This rod works a gripper's jaws through the centre of an underwater wrist. Positions are in mm behind the wrist's front face, with the rod home; it moves 18 forward.
1. Its tip stands 13 ahead of the face and takes the tool's M5 stud. A spanner must be able to hold it with the rod run out.
2. It passes a wiper at 5 to 7, a pressure seal at 8 to 10.5 and a bush at 12 to 27, all for a 10 mm rod.
3. A bronze carriage drives it through a hooked slot, open to one side: a lip from 45.5 to 48.5 with a slot 5.2 wide, then a chamber 8.6 wide and 3 long.
4. The carriage cannot turn, but the rod turns with the tool under load.
5. Push 1,315 N, pull 785 N. Seawater at 60 bar. 60 a year.

Seawater and a pressure seal on the same surface ask for 316 stainless, turned and then ground to 9.96 mm.

The rear end is both hook and swivel. A 5 mm neck, 3.1 mm long, passes the carriage's lip with 0.1 mm of play, and an 8.4 mm head turns in the chamber. In a push the rod's own shoulder bears on the lip, on about 37.6 mm² after the slot is taken off: 1,315 / 37.6 = 35 MPa, which greased bronze can take at slow turning. In a pull the neck sees 785 / 19.6 = 40 MPa.

The front end has an M5 thread 10 mm deep. Two flats, 9 mm apart, lie from 0.5 to 4.5 mm behind the face when the rod is home. Run out by 18 mm they are in the open for a spanner, and at home they stop half a millimetre short of the wiper.

The model, in build123d:

```python
"""Push rod."""

from build123d import *

SLIP = 0.04
PITCH = {2: 0.4, 3: 0.5, 4: 0.7, 5: 0.8}
ROD_D, ROD_TIP, ROD_THREAD, ROD_HOLE_DEPTH = 10, -13, 5, 10
ROD_END, NECK_D, HEAD_D, HEAD_L, LIP_T, SWIVEL_PLAY = 45.5, 5, 8.4, 2.5, 3, 0.1  # the lip bears 35 MPa under thrust and sea
FLATS_AF, FLATS_Z, FLATS_L = 9, 0.5, 4  # for a spanner, with the rod run out; they never reach the wiper


def half_section(outside, inside=None):
    inside = inside or [(0, outside[0][1]), (0, outside[-1][1])]
    with BuildSketch(Plane.XZ) as sketch:
        with BuildLine():
            Polyline(*[(d / 2, z) for d, z in [*outside, *inside[::-1]]], close=True)
        make_face()
    return sketch.sketch


def groove_section(groove, open_d):
    root, z, width = groove
    return half_section([(open_d, z), (open_d, z + width)], [(root, z), (root, z + width)])


def level(z):
    return Plane.XY.offset(z)


def drill_depth(d, depth, pitch=None):
    """How deep the tap drill's full diameter goes under a thread of that depth."""
    return depth + 1.5 * (pitch or PITCH[d]) + 0.1


def tapped(d, depth, pitch=None):
    """A blind tapped hole: its mouth at the origin, running toward +z."""
    core, deep = round(d - (pitch or PITCH[d]), 1), drill_depth(d, depth, pitch)
    with BuildPart() as hole:
        revolve(half_section([(d, 0), (d, depth), (core, depth), (core, deep), (0, deep + 0.3 * core)], [(0, 0)]), Axis.Z)
    return hole.part


def holes_at(points, z, backward=False):
    return Locations(*[Location((x, y, z), (180 * backward, 0, 0)) for x, y in points])


HEAD_Z = ROD_END + LIP_T + SWIVEL_PLAY
HEAD_END, ROD_NECK = HEAD_Z + HEAD_L, (NECK_D, ROD_END, HEAD_Z - ROD_END)


def rod_outside(stock=0):
    d = ROD_D - SLIP + stock
    return [(d - 1.2, ROD_TIP), (d, ROD_TIP + 1), (d, ROD_END - 0.2), (d - 0.4, ROD_END), (HEAD_D, ROD_END), (HEAD_D, HEAD_END - 0.3), (HEAD_D - 0.6, HEAD_END)]


with BuildPart() as part:
    revolve(half_section(rod_outside()), Axis.Z)
    revolve(groove_section(ROD_NECK, ROD_D), Axis.Z, mode=Mode.SUBTRACT)
    with BuildSketch(level(FLATS_Z)):
        Circle(ROD_D)
        Rectangle(2 * ROD_D, FLATS_AF, mode=Mode.SUBTRACT)
    extrude(amount=FLATS_L, mode=Mode.SUBTRACT)
    with holes_at([(0, 0)], ROD_TIP):
        add(tapped(ROD_THREAD, ROD_HOLE_DEPTH), mode=Mode.SUBTRACT)

result = part.part
```
